Where the bending and roll axes of a robot's wrist cross is the datum for this housing, which carries the last drive and swings ±130° beside a forearm whose flank stands 88 mm to one side. On the bending axis, 78 mm toward that flank, it bolts to a Ø68 mm reducer output inside a Ø76 case, with six M4 on a 55 mm circle and a 4 mm pin; 68 mm forward on the roll axis it takes a cap with a Ø104 spigot and eight M4 on 112 mm, a Ø44 gear and a 22 × 32 × 5 seal. A Ø38 pinion drives that gear from a parallel shaft 39 mm nearer the flank, in two 10 × 26 × 8 bearings, and Ø21.4 mitre gears, 31 mm from apex to back, link it to a shaft on the bending axis in a third; all run in grease, under up to 67 N m in bending and 36 in roll, 300 a year. The flank also has half of the bending axis's zero mark, a radial slot 6.35 mm wide straight behind that axis; at zero a gauge key slides into it and into this housing's half.

Every bearing seat here is round, and a tool reaches it from the front or from the flank. So I cast the housing solid in A356, without a core, and bore it from those two sides.

It has three lumps: a Ø100 disc on the bending reducer, a Ø126 ring for the roll drive, and a bridge between them for the gears. The disc ends 1.5 mm short of the forearm, and its skirt reaches 5.5 mm over the reducer's case, to keep spatter off the joint.

The bridge is 38 mm thick round 23 mm bores, which leaves 7.5 mm of wall beside the mitre gears. The parallel shaft's two bearings sit in one bore, cut from the front in line with the pinion's room.

Grease enters by an M8×1 hole under the mitre gears, passes the bearings through a 4.5 mm drilling and leaves under the spur gears. The outlet has a spot face on the round ring, so that the drill starts square.

CAD program (build123d, mm):

```python
"""Wrist housing."""

from collections import namedtuple
from dataclasses import dataclass
from functools import cache
from math import cos, radians, sin
from build123d import *

WAYS = {sign + axis: Vector(way) * (1 if sign == "+" else -1) for sign in "+-" for axis, way in zip("XYZ", ((1, 0, 0), (0, 1, 0), (0, 0, 1)))}
PITCH = {3: 0.5, 4: 0.7, 5: 0.8, 6: 1.0, 8: 1.25, 10: 1.5, 12: 1.75}
CLEAR = {3: 3.4, 4: 4.5, 5: 5.5, 6: 6.6, 8: 9.0, 10: 11.0, 12: 13.5}
DRILL_POINT = 0.3  # height of a 118 degree point, in diameters
TIGHT = 0.01  # interference of bearing seats and dowels
DRAFT = 1.0
MARK, MARK_DEPTH = 6.35, 3  # the slots of the zero marks
CUT = Mode.SUBTRACT
APART = Mode.PRIVATE


def polar(radius, angle, centre=(0, 0)):
    return centre[0] + radius * cos(radians(angle)), centre[1] + radius * sin(radians(angle))


def circle_of(pcd, angles, centre=(0, 0)):
    return [polar(pcd / 2, angle, centre) for angle in angles]


def evenly(count, first=0):
    return [first + 360 * k / count for k in range(count)]


def point(way, level, at=(0, 0)):
    u, v = at
    return Vector({"X": (level, u, v), "Y": (u, level, v), "Z": (u, v, level)}[way[-1]])


def stand(way, level=0, at=(0, 0), turn=0):
    """The place of a part whose own z points that way."""
    return Plane(point(way, level, at), WAYS["+Y" if way[1] == "X" else "+X"], WAYS[way]).location * Rot(0, 0, turn)


def outline(corners):
    """A sketch through corners (u, v), or (u, v, radius) where they are rounded."""
    turning = sum(a[0] * b[1] - a[1] * b[0] for a, b in zip(corners, [*corners[1:], corners[0]]))
    with BuildSketch() as sketch:
        Polygon(*[corner[:2] for corner in corners[:: 1 if turning > 0 else -1]], align=None)
        for u, v, *radius in corners:
            if radius and radius[0]:
                fillet(sketch.vertices().sort_by_distance((u, v))[0], radius[0])
    return sketch.sketch


def panel(us, vs, radius=0):
    return outline([(us[0], vs[0], radius), (us[1], vs[0], radius), (us[1], vs[1], radius), (us[0], vs[1], radius)])


def disc(d, at=(0, 0)):
    with BuildSketch() as sketch:
        with Locations(at):
            Circle(d / 2)
    return sketch.sketch


def pad(axis, sketch, start, end, draft=0, edge=0, mode=Mode.ADD):
    """Extrudes a sketch between two levels of an axis; edge rounds the far end."""
    way = WAYS[("+" if end > start else "-") + axis]
    plane = {"X": Plane.YZ, "Y": Plane.XZ, "Z": Plane.XY}[axis]
    faces = [Pos(point(axis, start)) * (plane * face) for face in sketch.faces()]
    faces = [face if face.normal_at().dot(way) > 0 else -face for face in faces]
    solids = extrude(faces, abs(end - start), dir=way, taper=draft, mode=APART).solids()
    if edge:
        solids = [solid.fillet(edge, solid.faces().sort_by(Axis((0, 0, 0), way))[-1].edges()) for solid in solids]
    return solids[0] if mode == APART else add(solids, mode=mode)


def pad_both(axis, sketch, low, high, draft=DRAFT, edge=0):
    """A cast lump that straddles the parting at level 0."""
    pad(axis, sketch, 0, high, draft, edge)
    pad(axis, sketch, 0, low, draft, edge)


def turned(axis, section, at=(0, 0), mode=Mode.ADD):
    """Revolves a section of corners (diameter, level), or (diameter, level, radius)."""
    place = Plane(stand("+" + axis, 0, at))
    face = Plane(place.origin, place.x_dir, -place.y_dir) * outline([(d / 2, *rest) for d, *rest in section])
    solid = revolve(face, Axis(place.origin, place.z_dir), mode=APART).solid()
    return solid if mode == APART else add(solid, mode=mode)


@dataclass
class Holes:
    """Holes made from one side. level is their mouth; spot is (diameter, height) of a counterbore above it."""

    way: str
    level: float
    at: list
    d: float
    depth: float
    kind: str = "drilled"
    through: bool = False
    spot: tuple = ()
    fine: float = 0
    runout: float = 3  # pitches drilled beyond a blind thread

    @property
    def pitch(self):
        return self.fine or PITCH[self.d]

    @property
    def drill(self):
        return {"drilled": lambda: self.d, "reamed": lambda: round(self.d - 0.2, 1), "tapped": lambda: round(self.d - self.pitch + 0.01, 1)}[self.kind]()

    @property
    def drilled_depth(self):
        return self.depth if self.through or self.kind == "drilled" else self.depth + (self.runout * self.pitch if self.kind == "tapped" else 1)

    def tools(self):
        section = [(0, 0.5), (self.d, 0.5)] if not self.spot else [(0, self.spot[1]), self.spot, (self.spot[0], 0), (self.d, 0)]
        if self.through:
            section += [(self.d, -self.depth - 0.5), (0, -self.depth - 0.5)]
        else:
            step = [] if self.kind == "drilled" else [(self.drill, -self.depth), (self.drill, -self.drilled_depth)]
            section += [(self.d, -self.depth), *step, (0, -self.drilled_depth - DRILL_POINT * self.drill)]
        tool = turned("Z", section, mode=APART)
        return [stand(self.way, self.level, at) * tool for at in self.at]

    def threads(self):
        mouths = [point(self.way, self.level, at) for at in self.at] * (self.kind == "tapped")
        return [{"male": False, "d": self.d, "pitch": self.pitch, "from": list(p), "to": list(p - WAYS[self.way] * self.depth)} for p in mouths]


@dataclass
class Bore:
    """A round seat from its mouth at level down to floor, with a lead-in chamfer; rise clears the stock above it."""

    way: str
    level: float
    floor: float
    d: float
    at: tuple = (0, 0)
    lead: float = 0.5
    rise: float = 0

    def tools(self):
        depth, mouth = abs(self.level - self.floor), self.d + 2 * self.lead
        top = [(0, self.rise), (mouth, self.rise)] if self.rise else [(0, 0)]
        side = [(mouth, 0), (self.d, -self.lead)] if self.lead else [] if self.rise else [(self.d, 0)]
        return [stand(self.way, self.level, self.at) * turned("Z", [*top, *side, (self.d, -depth), (0, -depth)], mode=APART)]


@dataclass
class Skim:
    """A milled face at level: all that stands on it within the sketch is taken off."""

    way: str
    level: float
    sketch: Sketch
    rise: float = 12

    def tools(self):
        return [pad(self.way[1], self.sketch, self.level, self.level + self.rise * (1 if self.way[0] == "+" else -1), mode=APART)]


@dataclass
class Mark:
    """Half of an axis's zero mark: a radial slot in the face at level. At zero a gauge key slides into both halves"""

    way: str
    level: float
    radii: tuple
    angle: float
    centre: tuple = (0, 0)

    @property
    def line(self):
        return [polar(radius, self.angle, self.centre) for radius in self.radii]

    @property
    def floor(self):
        return self.level - MARK_DEPTH * (1 if self.way[0] == "+" else -1)

    def tools(self):
        with BuildSketch() as slot:
            with Locations(polar(sum(self.radii) / 2, self.angle, self.centre)):
                SlotCenterToCenter(self.radii[0] - self.radii[1], MARK, rotation=self.angle)
        return Skim(self.way, self.floor, slot.sketch, MARK_DEPTH + 1).tools()


def machine(*features):
    add([tool for feature in features for tool in feature.tools()], mode=CUT)


def tapped(way, level, at, d, depth, **more):
    return Holes(way, level, at, d, depth, "tapped", **more)


def clearance(way, level, at, screw, depth, **more):
    return Holes(way, level, at, CLEAR[screw], depth, through=True, **more)


def reamed(way, level, at, d, depth, **more):
    return Holes(way, level, at, d, depth, "reamed", **more)


MARK_ANGLES = {"J1": 270, "J2": 225, "J3": 0, "J4": 180, "J5": 0, "J6": 270}
SW20_DOWEL = [(0, 18)]
SW20_OD = 98
SW20_BODY = 76
SW20_OUT = 68
SW20_OUT_PCD = 55
Gear = namedtuple("Gear", "module teeth backlash")
J6_PINION = Gear(1, 36, 0.06)
J6_GEAR = Gear(1, 42, 0.06)
BEARINGS = {"6000": (10, 26, 8), "6801": (12, 21, 5), "6809": (45, 58, 7)}


def centres(a, b):
    return a.module * (a.teeth + b.teeth) / 2


J5_OUT_X = -78
WRIST_DISC, WRIST_STEP, WRIST_DISC_X, WRIST_HEAD_SEAT = 100, 76, -86.5, -68
RING = 126
RING_REAR = -46
RING_FACE = -68
CAP_PCD = 112
CAP_PILOT = 104
BRIDGE_X, BRIDGE_REAR, BRIDGE_HALF = -19, 35, 19
SIDE_X = -centres(J6_PINION, J6_GEAR)
MITRE_BACK = 31
MITRE_ROOM = 23
J6_FLOOR = -52
J6_SEAL = (22, 32, 5)
SIDE_BEARINGS_Y = -MITRE_BACK - 2 * BEARINGS["6000"][2]
WRIST_BOLTS, CAP_BOLTS = circle_of(SW20_OUT_PCD, (60, 90, 120, 240, 270, 300)), circle_of(CAP_PCD, evenly(8, 22.5))
RETAINERS = circle_of(32, evenly(3, 60), (SIDE_X, 0))


@cache
def wrist_housing_form():
    """A disc on the bending axis (J5), a bridge for the parallel side shaft, and the ring of the roll axis (J6); the wrist's centre stays open."""
    with BuildPart() as form:
        turned("X", [(0, WRIST_DISC_X - 4), (WRIST_DISC, WRIST_DISC_X - 4), (WRIST_DISC, WRIST_DISC_X + 9, 2), (WRIST_STEP + 2, WRIST_DISC_X + 12, 2), (WRIST_STEP, WRIST_HEAD_SEAT + 1, 2), (0, WRIST_HEAD_SEAT + 5)])
        turned("Y", [(0, RING_FACE - 4), (RING, RING_FACE - 4), (RING, RING_REAR - 14, 5), (RING - 22, RING_REAR, 5), (0, RING_REAR + 7)])
        turned("Y", [(0, RING_FACE + 2), (52, RING_FACE + 2), (52, RING_REAR + 8, 4), (0, RING_REAR + 12)], (SIDE_X, 0))
        pad_both("Z", panel((WRIST_HEAD_SEAT - 4, BRIDGE_X), (RING_REAR - 8, BRIDGE_REAR), 7), -BRIDGE_HALF, BRIDGE_HALF, 2, edge=4)
        pad_both("Z", panel((J5_OUT_X - 2, -54), (RING_FACE + 2, -24), 7), -30, 30, 2, edge=4)
        for axis, face in (("X", RING_FACE), ("Y", WRIST_DISC_X)):
            pad(axis, outline([(face - 9, -RING), (face - 0.5, -RING), (face - 3.5, 0), (face - 0.5, RING), (face - 9, RING)]), -RING, RING, mode=CUT)
    return form.part


WRIST_FACE = Skim("-X", WRIST_DISC_X, disc(WRIST_DISC + 10))
WRIST_SKIRT = Bore("-X", WRIST_DISC_X, J5_OUT_X - 2, SW20_BODY + 3, lead=0)
WRIST_PILOT = Bore("-X", WRIST_SKIRT.floor, J5_OUT_X, SW20_OUT)
WRIST_CROSS_SEAT = Bore("-X", J5_OUT_X, SIDE_X - MITRE_BACK, BEARINGS["6000"][1] - TIGHT)
WRIST_CROSS_ROOM = Holes("-X", WRIST_CROSS_SEAT.floor, [(0, 0)], MITRE_ROOM, MITRE_BACK + 6)
WRIST_HOLES = clearance("+X", WRIST_HEAD_SEAT, WRIST_BOLTS, 4, WRIST_HEAD_SEAT - J5_OUT_X, spot=(8, 6))
WRIST_RING_FACE = Skim("-Y", RING_FACE, disc(RING + 10))
WRIST_CAP_PILOT = Bore("-Y", RING_FACE, RING_FACE + 3, CAP_PILOT)
WRIST_CHAMBER = Bore("-Y", WRIST_CAP_PILOT.floor, J6_FLOOR, SW20_OD, lead=0)
WRIST_PINION_ROOM = Bore("-Y", RING_FACE, SIDE_BEARINGS_Y, 42, (SIDE_X, 0), lead=0)
WRIST_SEAL = Bore("-Y", J6_FLOOR, J6_FLOOR + J6_SEAL[2], J6_SEAL[1])
WRIST_WAY = Holes("-Y", WRIST_SEAL.floor, [(0, 0)], 25, 9, through=True)
WRIST_SIDE_SEAT = Bore("-Y", SIDE_BEARINGS_Y, -MITRE_BACK, BEARINGS["6000"][1] - TIGHT, (SIDE_X, 0), lead=0.3)
WRIST_SIDE_ROOM = Holes("-Y", -MITRE_BACK, [(SIDE_X, 0)], MITRE_ROOM, MITRE_BACK - 3)
WRIST_RETAINER_TAPS = tapped("-Y", SIDE_BEARINGS_Y, RETAINERS, 4, 8.5, runout=2)
WRIST_CAP_TAPS = tapped("-Y", RING_FACE, CAP_BOLTS, 4, 8.2)
WRIST_DOWEL = reamed("-X", J5_OUT_X, SW20_DOWEL, 4 - TIGHT, 6)
WRIST_MARK = Mark("-X", WRIST_DISC_X, (WRIST_DISC / 2 + 6, WRIST_DISC / 2 - 4), MARK_ANGLES["J5"])
WRIST_INLET = tapped("-Z", -BRIDGE_HALF, [(SIDE_X, 0)], 8, 10, through=True, fine=1)
WRIST_LINK = Holes("-Y", SIDE_BEARINGS_Y, circle_of(35, [150], (SIDE_X, 0)), 4.5, 42)
WRIST_OUTLET_SEAT = Bore("-Z", -RING / 2, 5 - RING / 2, 11, (0, J6_FLOOR - 7), lead=0, rise=1)  # a spot face, for the drill to start square
WRIST_OUTLET = tapped("-Z", WRIST_OUTLET_SEAT.floor, [WRIST_OUTLET_SEAT.at], 8, 10, through=True, fine=1)


@cache
def make_wrist_housing():
    with BuildPart() as housing:
        add(wrist_housing_form())
        machine(WRIST_FACE, WRIST_SKIRT, WRIST_PILOT, WRIST_CROSS_SEAT, WRIST_CROSS_ROOM, WRIST_HOLES, WRIST_RING_FACE, WRIST_CAP_PILOT, WRIST_CHAMBER, WRIST_PINION_ROOM,
                WRIST_SEAL, WRIST_WAY, WRIST_SIDE_SEAT, WRIST_SIDE_ROOM, WRIST_RETAINER_TAPS, WRIST_CAP_TAPS, WRIST_DOWEL, WRIST_MARK, WRIST_INLET, WRIST_LINK, WRIST_OUTLET_SEAT, WRIST_OUTLET)
    return housing.part


def on(frame, way, level, points):
    return [frame * stand(way, level, at) for at in points]


def mouths(frame, holes):
    return on(frame, holes.way, holes.level, holes.at)


result = make_wrist_housing()
```
